Where a drone's tubular arm folds, its leads must cross the joint without rubbing on metal or carbon. This part is glued into the end of a tube of 56 mm bore, one on each side of the joint, and the hinge beyond it has a 52 mm bore. The leads stand in one upright row 2 mm beside the tube's axis, on the side away from the pivot: 9 mm leads at 6.6 and 15.8 mm above and below the middle, 4 mm leads at 22.7 mm, and a 3 mm lead in the middle on one side only. Folding draws them lengthwise by up to 41 mm, from -20 to +50 °C. We use 800 a year.

Soft leads slide through this part, so it needs smooth, rounded edges in a slippery plastic. At 800 a year one simple mould in PA6 gives that.

The guide is a disc 55.8 mm across and 12 mm thick, which leaves 0.1 mm all round for glue. PA6 grows by about 0.6% as it takes up moisture from ordinary air, here 0.3 mm across, so a guide moulded to 55.8 mm dry would no longer enter the tube. The mould must therefore be cut for about 55.5 mm dry, and the sizes here hold for a conditioned guide. Its slot is 12 x 50 mm, set 2 mm off centre. The row of leads is 49.4 mm high and 9 mm wide, so it passes freely but can't reach the hinge's bore. The slot widens by 3° toward both faces and ends in 1.5 mm radii, so a lead never bends over a sharp edge.

The mould parts at mid-thickness, and the rim tapers 0.6° each way from there. Its halves also meet at the slot's narrowest line, where the leads rub, and flash or a step there would be a sharp edge against them. A slot that widens toward both faces can't part anywhere else, so every guide is scraped smooth along that line before it is glued in, until a cotton bud drawn round it no longer catches. The line lies only 6 mm deep in a slot 12 mm wide, so a hand scraper reaches it from either face. Pockets 5 mm deep from both faces leave a 2 mm web and a 2 mm rim, which limits sink marks. The four corners between the slot's ends and the rim stay up to 5 mm thick and will sink a little; glue fills the hollow on the rim, and in the slot it only adds room. A flat 0.8 mm deep on the rim takes the gate, so its stub can't touch the tube.

CAD program (CadQuery, mm):

```python
"""Cable guide. In the tube's end on each side of the hinge: the ribbon slides in its slot, clear of the bore's edges, the pivot and the butt faces. Here z runs along the tube, the row of leads stands along y and the pivot lies toward +x, so RIBBON_Y is laid off along x"""

import cadquery as cq

TUBE_D, TUBE_WALL, BOND = 60, 2, 0.1
RIBBON_Y, GUIDE_SLOT, GUIDE_T, GUIDE_WALL = -2, (12, 50), 12, 2  # the leads cross the hinge as an upright ribbon
GATE_FLAT = 0.8  # a flat on the guide's rim keeps the gate's stub off the tube

width, height = GUIDE_SLOT
r, waist = TUBE_D / 2 - TUBE_WALL - BOND, GUIDE_T / 2
flat = r - GATE_FLAT

pockets = (
    cq.Sketch()
    .circle(r - GUIDE_WALL)
    .push([(flat - GUIDE_WALL + r / 2, 0)])
    .rect(r, 2 * r, mode="s")
    .reset()
    .push([(RIBBON_Y, 0)])
    .rect(width + 2 * GUIDE_WALL + 1, 2 * r, mode="s")
    .reset()
    .vertices()
    .fillet(1)
    .reset()
)

# the half above the waist
guide = cq.Workplane("XY", origin=(0, 0, waist)).circle(r).extrude(GUIDE_T / 2, taper=0.6)
guide = guide.cut(
    cq.Workplane("XZ")
    .polyline([(flat, waist), (r + 1, waist), (r + 1, GUIDE_T), (flat - 0.1, GUIDE_T)])
    .close()
    .extrude(r, both=True)
)
guide = guide.cut(
    cq.Workplane("XY", origin=(RIBBON_Y, 0, waist))
    .slot2D(height, width, 90)
    .extrude(GUIDE_T / 2, taper=-3)
)  # the mould parts at the waist, which is scraped smooth for the leads
guide = (
    guide.faces(">Z")
    .edges(
        cq.selectors.BoxSelector(
            (RIBBON_Y - width, -r, GUIDE_T - 1),
            (RIBBON_Y + width, r, GUIDE_T + 1),
            boundingbox=True,
        )
    )
    .fillet(1.5)
)
guide = guide.cut(
    cq.Workplane("XY", origin=(0, 0, GUIDE_T))
    .placeSketch(pockets)
    .extrude((GUIDE_WALL - GUIDE_T) / 2, taper=1)
)

result = guide.mirror("XY", (0, 0, waist), union=True)
```
